- Carries one swinging wheel arm of a 620 kg tracked robot, standing out from the side of its hull. Eight per robot, 800 a year.
- Datum: the hull's outer face. The wall is 8 mm steel with a 24.2 mm hole, and can be reached from behind. Round the hole are six 12.2 mm holes at 31 mm radius, at 30°, 90° and so on.
- The arm turns on two plain bushes of 30 mm bore. Over their flanges it reaches from 42 to 158 mm.
- Six hardened pins, 12 × 60 mm, limit the arm's swing. They start flush with the wall's inner face and must end 52 mm outside it, in slots in the arm.
- A 10 mm thick cap with one M10 countersunk screw keeps the arm on.
- Worst blow, estimated: 3,450 N m about the axis, with 19.4 kN across it at 100 mm.
- Mud, water and grit.

The blow sets the material. At the root of the journal the lever is 100 - 41.8 = 58 mm, so 19.4 kN bends a 29.94 mm journal to about 430 MPa. Mild steel would yield, so I turn the axle from quenched and tempered 42CrMo4.

An 80 mm shoulder, 41.8 mm long, sits flat on the wall and gives the bending a wide base. An M24 stud behind it takes the nut. The shoulder also holds the six pins, with 3 mm of steel outside them. They run through it into the wall, so a blow at the stops goes straight into the hull and doesn't try to unscrew the stud.

The journal ends at 158.2 mm. With the shoulder at 41.8, that leaves the arm 0.2 mm of play at each side once the cap is tight. The end is tapped M10, 20 mm deep.

The model, in build123d:

```python
"""Pivot axle."""

import math
from build123d import *

HULL_Y = 250  # half the width
SIDE_T = 8
TRACK_Y = 350
OVERHANG = TRACK_Y - HULL_Y
ARM_HUB_W = 112
STOP_R = 31
STOP_D = 12
STOP_ANGLES = range(30, 360, 60)
PIVOT_D = 30
BUSH_FLANGE = 2
STUD_D = 24
SHOULDER_D = 80
PIVOT_END = ARM_HUB_W / 2 + BUSH_FLANGE + 0.2
DOWEL_FIT = 0.02
PITCH = {3: 0.5, 4: 0.7, 5: 0.8, 6: 1, 8: 1.25, 10: 1.5, 12: 1.75, 16: 1.5, 20: 1.5, 24: 3, 32: 1.5}


def polar(r, angle):
    return r * math.cos(math.radians(angle)), r * math.sin(math.radians(angle))


def circle_of(d, angles):
    return [polar(d / 2, a) for a in angles]


def lathe_section(*corners):
    """The half section of a round piece, from its corners (diameter, z) or (diameter, z, chamfer)."""
    points, ring = [], [Vector(c[0] / 2, c[1]) for c in corners]
    for k, (corner, here) in enumerate(zip(corners, ring)):
        beside = (ring[k - 1], ring[(k + 1) % len(ring)])
        points += [here + (p - here).normalized() * corner[2] for p in beside] if len(corner) > 2 else [here]
    with BuildSketch(Plane.XZ) as half:
        Polygon(*points, align=None)
    return half.sketch


def tapped(size, depth):
    """A blind tapped hole that goes down from each current location."""
    core, deep = size - PITCH[size], depth + 3 * PITCH[size]
    with BuildPart() as hole:
        revolve(lathe_section((0, 0), (size, 0), (size, -depth), (core, -depth), (core, -deep), (0, -deep - 0.3 * core)), Axis.Z)
    add(hole.part, mode=Mode.SUBTRACT)


STOP_PLACES = circle_of(2 * STOP_R, STOP_ANGLES)
STUD_END = -SIDE_T - 36


def stud():
    """The corners of an axle's M24 stud, which is nutted inside the hull; z = 0 is the hull's face."""
    return [(0, STUD_END), (STUD_D, STUD_END, 2), (STUD_D, -SIDE_T - 2), (19.6, -SIDE_T - 2), (19.6, -SIDE_T + 4), (STUD_D, -SIDE_T + 4), (STUD_D, 0)]


shoulder, end, journal = OVERHANG - PIVOT_END, OVERHANG + PIVOT_END, PIVOT_D - 0.06
with BuildPart() as axle:
    revolve(lathe_section(*stud(), (SHOULDER_D, 0, 1), (SHOULDER_D, shoulder, 1), (journal, shoulder), (journal, end, 1), (0, end)), Axis.Z)
    with Locations((0, 0, end)):
        tapped(10, 20)
    with Locations(*STOP_PLACES):
        Hole((STOP_D - DOWEL_FIT) / 2)

result = axle.part
```
